- Back half of a toy's hand set, about 108 x 82 mm. It holds two AA cells (14.5 x 50.5 mm at most), switch and board.
- Datum: on the back face, midway across and 43.5 mm from the signal end; y towards that end, z inward.
- Top shell meets it at z 18, with a lip 1.2 mm deep that starts 0.9 mm inside the outline. Board's underside at z 21, screws at x ±42, y -14 and 16, driven from the back.
- Battery door: 58.3 x 30.2 x 1.5 mm, hooked by two 7 mm tabs at x ±10 on its lower edge, which lies at y -20.7. Its M2 screw is at (-10, 14.2), in an ear 7.5 mm wide with a cup that reaches z 3.4 and a 4 mm clip behind it. It runs in an ISO 4032 nut, 3.82 to 4 mm across flats, seated at z 5.6.
- Contact plates 0.5 mm thick, with 3.2 mm legs for soldering inside. A reversed cell must not make contact.
- Slide switch at (8, 25), flange at z 7.8, screws 15 mm apart.
- Infrared emitter, 5 mm, on the seam at y 43.5.
- Children drop it. 100,000 a year.

The cells take most of the depth, so the shell is built round their bay: 57 x 29.6 mm and 16.3 mm deep, with 1.8 mm sides and a 1.6 mm floor that keep the cells away from the electronics. The tab windows open the lower side over its whole depth, about 8 to 9 mm wide, so it is the screwed door that keeps a child's finger out. Slots in the floor pass the contacts' legs.

Beside each plus contact stand ribs 1.2 mm proud of the end wall. The plate is 0.5 mm thick, so a reversed cell's flat end stops 0.7 mm short, while a proper cell's pip reaches between them.

Windows behind the lower edge receive the door's tabs, and a hexagonal pocket takes the nut, pressed in from inside. The pocket is 4.05 mm across flats, so that the largest nut goes in, and has ribs 0.2 mm high on three alternate flats. The smallest nut squeezes each rib by 0.085 mm and the largest by 0.175 mm. In a plain pocket of 3.96 mm the smallest nut would lie 0.14 mm loose, and the door screw could push it out into the case. The ribs slope at the mouth to let the nut in. Four towers rise past the seam to z 21, so the same screws clamp the board and close the case. Two bosses carry the switch, and a half seat in the rim holds the emitter.

ABS, injection moulded, with 1.8 mm outer walls and 2° of draft. The core reaches through the tab windows, so no slides are needed.

CAD program (CadQuery, mm):

```python
"""Remote bottom."""

import math
import cadquery as cq

WALL, THIN_WALL, RIB = 1.8, 1.6, 1.3
DRAFT = 1
RIB_DRAFT = 0.6
LIP, LIP_PLAY = 1.2, 0.1
PLAY = 0.2
TIGHT = 0.08
DEEP = 60  # further than any shell reaches from its seam
CLEAR = 2.9
SMALL_PILOT = 1.6
SMALL_CLEAR = 2.3
SMALL_BOSS = 4.6
WELL, TOWER, SEAT = 5.6, 8.2, 1.6  # a screw's well, the tube round it and the floor under its head
CELL_PITCH = 14.8
BAY_LONG = 57
BAY_DEEP = 16.3
DOOR = 1.5
LEDGE = 0.8
DOOR_TABS, TAB_WIDE, DOOR_SCREW_X, DOOR_EAR, DOOR_CUP = (-10, 10), 7, -10, 5.4, 3.4
CLIP_ROOM = (4.8, 0.8)
NUT_Z = 5.6
NUT_FLATS = 4
NUT_ROOM, NUT_RIB = 0.05, (0.6, 0.2)  # the smallest nut, 3.82 across flats, still squeezes each of the pocket's three ribs by 0.085
NUT_HIGH = 1.6
CONTACT = 0.5
CONTACT_WIDE = 6
CONTACT_LEG = (3.2, 4.8)
POLE_RIB = (1.2, 9.5)  # ribs beside each plus contact pass the cell's pip, 1 high at least, and hold a reversed cell's flat end 0.7 off it
SWITCH_HOLES = 15
SWITCH_STAND = 6
PAD = [(0, -39), (22, -39), (37, -34), (54, -19), (54, 22), (46, 33), (31, 39.5), (19, 38.5), (14, 43.5), (0, 43.5)]
PAD_SEAM, PAD_ROUND, PAD_DRAFT, PAD_SCREWS = 18, 3.5, 2, [(x, y) for x in (-42, 42) for y in (-14, 16)]
PAD_BOARD_Z = 21
PAD_BAY_Y = -6
PAD_SWITCH_AT = (8, 25)


def grade(degrees):
    return math.tan(math.radians(degrees))


def whole(half):
    """A symmetric outline from its right half, which runs from the bottom to the top."""
    return half + [(-x, y) for x, y in reversed(half) if x]


def cornered(half):
    """The same for a straight-sided outline: a point on the middle line stays only where it is a corner."""
    points = whole(half)
    return [p for k, p in enumerate(points) if p[0] or p[1] != points[k - 1][1]]


def rect(x0, x1, y0, y1):
    (x0, x1), (y0, y1) = sorted((x0, x1)), sorted((y0, y1))
    return [(x0, y0), (x1, y0), (x1, y1), (x0, y1)]


def turned(outline, angle, at=(0, 0)):
    c, s = math.cos(math.radians(angle)), math.sin(math.radians(angle))
    return [(at[0] + x * c - y * s, at[1] + x * s + y * c) for x, y in outline]


def shrunk(outline, by):
    """A polygon with each side moved inward."""
    points = [cq.Vector(x, y, 0) for x, y in outline]
    inward = [cq.Vector(0, 0, 1).cross(b - a).normalized() for a, b in zip(points, points[1:] + points[:1])]
    return [p + (a + b) * (by / (1 + a.dot(b))) for p, a, b in zip(points, inward[-1:] + inward[:-1], inward)]


def tapered(outline, z0, z1, r=0, inset=0, draft=DRAFT):
    """A prism that has the outline at z0, corners of radius r, and narrows toward z1 by the draft."""
    ends = [(z0, inset), (z1, inset + abs(z1 - z0) * grade(draft))]
    foot, top = ([cq.Vector(p.x, p.y, z) for p in shrunk(outline, by)] for z, by in ends)
    sides = [(foot[k - 1], foot[k], top[k], top[k - 1]) for k in range(len(outline))]
    faces = [cq.Face.makeFromWires(cq.Wire.makePolygon(corners, close=True)) for corners in (foot, top, *sides)]
    prism = cq.Workplane(obj=cq.Solid.makeSolid(cq.Shell.makeShell(faces)))
    if not r:
        return prism
    return prism.edges().filter(lambda e: abs(e.Center().z - (z0 + z1) / 2) < 0.01).fillet(r)


def posts(places, d, z0, z1, draft=RIB_DRAFT):
    """Round pins of diameter d at z0 that narrow toward z1 by the draft."""
    high, foot, way = abs(z1 - z0), cq.Vector(0, 0, z0), cq.Vector(0, 0, 1 if z1 > z0 else -1)
    if draft:
        pin = cq.Solid.makeCone(d / 2, d / 2 - high * grade(draft), high, foot, way)
    else:
        pin = cq.Solid.makeCylinder(d / 2, high, foot, way)
    return cq.Workplane("XY").pushPoints(places).eachpoint(lambda loc: pin.moved(loc))


def rib(outline, z0, z1):
    """A rib whose free edge lies at z0."""
    return tapered(outline, z0, z1, draft=-RIB_DRAFT)


def cell_rows(cells):
    return [(k - (cells - 1) / 2) * CELL_PITCH for k in range(cells)]


def door_screw(cells):
    return DOOR_SCREW_X, cells * CELL_PITCH / 2 + DOOR_EAR


def door_ear(cells, wide):
    x, y = door_screw(cells)
    return rect(x - wide / 2, x + wide / 2, y - wide, y + wide / 2)


def bay_tub(cells):
    """What the room of the shell spares for the bay."""
    half, boss = cells * CELL_PITCH / 2, NUT_FLATS / 2 + WALL
    return [
        tapered(rect(-BAY_LONG / 2, BAY_LONG / 2, -half, half), BAY_DEEP + THIN_WALL, 1, r=2, inset=-WALL, draft=-RIB_DRAFT),
        tapered(door_ear(cells, 11.2), DOOR_CUP + 1.4, 1, r=5, draft=-RIB_DRAFT),
        tapered(turned(rect(-boss, boss, -DOOR_EAR, DOOR_EAR - 0.2), 0, door_screw(cells)), NUT_Z + NUT_HIGH + 0.5, 1, r=1, draft=-RIB_DRAFT),
    ]


def nut_pocket(cells):
    """The door screw's nut is pressed in from inside, past a lead-in that also slopes the ribs on every other flat."""
    (wide, high), flat = NUT_RIB, (NUT_FLATS + NUT_ROOM) / 2
    hexagon = [turned([(flat / math.cos(math.pi / 6), 0)], 60 * k, door_screw(cells))[0] for k in range(6)]
    pocket = tapered(hexagon, NUT_Z, NUT_Z + NUT_HIGH, draft=0)
    for angle in (30, 150, 270):
        grip = turned(rect(flat - high, flat + 1, -wide / 2, wide / 2), angle, door_screw(cells))
        pocket = pocket.cut(tapered(grip, NUT_Z - 1, NUT_Z + NUT_HIGH + 1, draft=0))
    return pocket.union(tapered(hexagon, NUT_Z + NUT_HIGH / 2, NUT_Z + NUT_HIGH + 0.6, inset=2 * high, draft=-30))


def bay_well(cells):
    half = cells * CELL_PITCH / 2
    well = tapered(rect(-BAY_LONG / 2, BAY_LONG / 2, -half, half), BAY_DEEP, -1, draft=-RIB_DRAFT)
    for y in cell_rows(cells)[:-1]:
        well = well.cut(rib(rect(-18, 18, y + (CELL_PITCH - RIB) / 2, y + (CELL_PITCH + RIB) / 2), BAY_DEEP - 3.2, BAY_DEEP))
    well = (
        well
        .union(tapered(rect(-BAY_LONG / 2 - LEDGE, BAY_LONG / 2 + LEDGE, -half - 0.2, half + LEDGE), DOOR, -1, draft=-DRAFT))
        .union(tapered(door_ear(cells, 8), DOOR_CUP, -1, r=3.9, draft=-DRAFT))
        .union(posts([door_screw(cells)], CLIP_ROOM[0], DOOR_CUP, DOOR_CUP + CLIP_ROOM[1], DRAFT))
        .union(posts([door_screw(cells)], SMALL_CLEAR, DOOR_CUP, NUT_Z, 0))
    )
    for k, y in enumerate(cell_rows(cells)):
        end, gap = (-1) ** k, CONTACT_WIDE / 2 + PLAY
        for s in (1, -1):
            outline = rect(end * (BAY_LONG / 2 - POLE_RIB[0]), end * (BAY_LONG / 2 + 0.5), y + s * gap, y + s * (gap + RIB))
            well = well.cut(rib(outline, BAY_DEEP - POLE_RIB[1], BAY_DEEP))
    return well


def tab_windows(cells):
    half = cells * CELL_PITCH / 2
    return [tapered(rect(x - TAB_WIDE / 2 - 1.2, x + TAB_WIDE / 2 + 1.2, -half - 3.2, -half + 0.9), BAY_DEEP + 2, WALL, draft=3) for x in DOOR_TABS]


def leg_slots(cells):
    """Each contact passes through the floor with one leg a cell."""
    half = (CONTACT_LEG[0] - TIGHT) / 2
    return [
        tapered(rect(end * (BAY_LONG / 2 - CONTACT), end * BAY_LONG / 2, y - half, y + half), BAY_DEEP, BAY_DEEP + THIN_WALL, draft=0)
        for end in (1, -1)
        for y in cell_rows(cells)
    ]


def switch_screws(at):
    return [(at[0] + s * SWITCH_HOLES / 2, at[1]) for s in (1, -1)]


def switch_slot(at, z):
    return tapered(rect(at[0] - 3.4, at[0] + 3.4, at[1] - 1.8, at[1] + 1.8), z - 1, z + WALL + 1, r=0.6, draft=0)


PAD_BAY_AT = (0, PAD_BAY_Y, 0)


def pad_skin(wall=0, past=0):
    """The lower half, from the seam."""
    body = tapered(cornered(PAD), PAD_SEAM + past, wall, r=PAD_ROUND, inset=wall - past * grade(PAD_DRAFT), draft=PAD_DRAFT)
    return body.faces("<Z").edges().fillet(3 - wall)


def emitter_seat(d=5.4):
    """The notch in the shell's rim for a round piece that lies in the seam."""
    return (
        cq.Workplane("XZ", origin=(0, PAD[-1][1] + 1, PAD_SEAM))
        .moveTo(-d / 2, 0)
        .threePointArc((0, -d / 2), (d / 2, 0))
        .lineTo(d / 2 + 0.2, 3)
        .lineTo(-d / 2 - 0.2, 3)
        .close()
        .extrude(WALL + 2)
    )


room = pad_skin(WALL, 2)
for part in bay_tub(2):
    room = room.cut(part.translate(PAD_BAY_AT))
room = (
    room
    .cut(posts(PAD_SCREWS, TOWER, PAD_BOARD_Z, 0, -RIB_DRAFT))
    .cut(posts(switch_screws(PAD_SWITCH_AT), SMALL_BOSS, WALL + SWITCH_STAND, 0, -RIB_DRAFT))
    # the screw bosses are cored down to the wall
    .union(posts(switch_screws(PAD_SWITCH_AT), SMALL_PILOT, WALL + SWITCH_STAND, WALL))
)

shell = (
    pad_skin()
    .cut(tapered(cornered(PAD), PAD_SEAM, PAD_SEAM - LIP, r=PAD_ROUND, inset=WALL / 2 - LIP_PLAY, draft=0))
    .cut(room)
    .union(bay_tub(2)[0].translate(PAD_BAY_AT))
    .union(posts(PAD_SCREWS, TOWER, PAD_BOARD_Z, PAD_SEAM - LIP, -RIB_DRAFT))
    .cut(emitter_seat())
)
for part in (bay_well(2), nut_pocket(2), *tab_windows(2), *leg_slots(2)):
    shell = shell.cut(part.translate(PAD_BAY_AT))
shell = (
    shell
    .cut(switch_slot(PAD_SWITCH_AT, 0))
    .cut(posts(PAD_SCREWS, WELL, PAD_BOARD_Z - SEAT, PAD_BOARD_Z - DEEP, -RIB_DRAFT))
    .cut(posts(PAD_SCREWS, CLEAR, PAD_BOARD_Z + 1, PAD_BOARD_Z - SEAT - 1, 0))
)

result = shell
```
